This deck carries the liquid tank of a mobile robot. Coordinates are from the tank's axis, x to the side and y to the rear.

- Below: four posts with M6 threads at x and y = ±91.9 mm.
- Above: a flat drip pan of 144 mm radius at its rim, and in it the tank on a pad of 112 mm radius.
- Two hose fittings come down through the deck at x = ±98, y = 46 mm; the larger nut is 37 mm over its corners.
- Four steel straps hold the tank down, each with an M6 screw at a radius of 166 mm and a 2.5 mm locating pin at 155 mm, on bearings 18, 162, 198 and 342 degrees from x.
- Leads climb at x = ±153 mm, up to 28 mm to either side of the x axis, and one more, 5 mm thick, at x = 76.5, y = 132.5 mm.
- When the skirt is lowered, switch contacts pass down behind the deck, as near as y = 174 mm.

Loads: 210 N of weight, and 81 N m from a push on the mast. 200 a year.

The straps pull outside the posts, so the plate works as an overhang. Under 81 N m two straps pull and two push, each with 81,000 / (4 x 51.3) = 395 N. Across the hose hole, 60 mm further in, 23.7 N m act on a section of 477 mm³, which gives 50 MPa. Aluminium 5052-H32 yields near 190.

The thickness of 6.35 mm also gives the straps' M6 screws about one diameter of thread, without nuts. The plate is laser-cut, then drilled, tapped and countersunk in a jig.

The pan covers the posts, so their screws are countersunk and leave a flat seat. The outline is a circle of 182 mm radius with flats at y = ±115 mm. The flats still support the whole pad, and let the switch contacts and the single lead at the rear pass, which a full circle would catch.

Two notches 64 mm wide, from x = ±140 mm outward, free the leads. Holes of 44 mm pass the fittings with 3.5 mm round the larger nut.

The model, in CadQuery:

```python
"""Tank deck."""

import math
import cadquery as cq

INCH = 25.4
PLATE = INCH / 4
CLEARANCE = {3: 3.4, 4: 4.5, 6: 6.6, 8: 9}  # holes for metric screws
PIN_D = 2.5
BASE_R = 265
STRAP_BEARINGS = (18, 162, 198, 342)
POST_CIRCLE = 260
TANK_DECK_R, TANK_DECK_W, TANK_DECK_NOTCH = 182, 230, (140, 64)
STRAP_SCREW_R = 166
STRAP_PIN_R = 155
DRAIN_AT = (98, 46)
DRAIN_ROOM = 44
SPILL_AT = (-98, 46)
SUNK_HEAD = {6: (13.44, 3.72, 4)}  # ISO 10642


def ring(bearings, r):
    return [(r * math.cos(math.radians(b)), r * math.sin(math.radians(b))) for b in bearings]


POST_PITCH = POST_CIRCLE / math.sqrt(2)

notches = (  # ways for the wet module's leads
    cq.Workplane("XY")
    .rarray(2 * TANK_DECK_NOTCH[0] + TANK_DECK_R, 1, 2, 1)
    .rect(TANK_DECK_R, TANK_DECK_NOTCH[1])
    .extrude(PLATE)
)

deck = (
    cq.Workplane("XY")
    .circle(TANK_DECK_R)
    .extrude(PLATE)
    .intersect(cq.Workplane("XY").rect(2 * BASE_R, TANK_DECK_W).extrude(PLATE))
    .cut(notches)
    .edges("|Z")
    .fillet(6)
)

deck = (
    deck.faces(">Z")
    .workplane(origin=(0, 0, PLATE))
    .pushPoints([DRAIN_AT, SPILL_AT])
    .hole(DRAIN_ROOM)
    .pushPoints(ring(STRAP_BEARINGS, STRAP_SCREW_R))
    .hole(6)
    .pushPoints(ring(STRAP_BEARINGS, STRAP_PIN_R))
    .hole(PIN_D)
    .rarray(POST_PITCH, POST_PITCH, 2, 2)
    .cskHole(CLEARANCE[6], SUNK_HEAD[6][0], 90)
)

result = deck
```
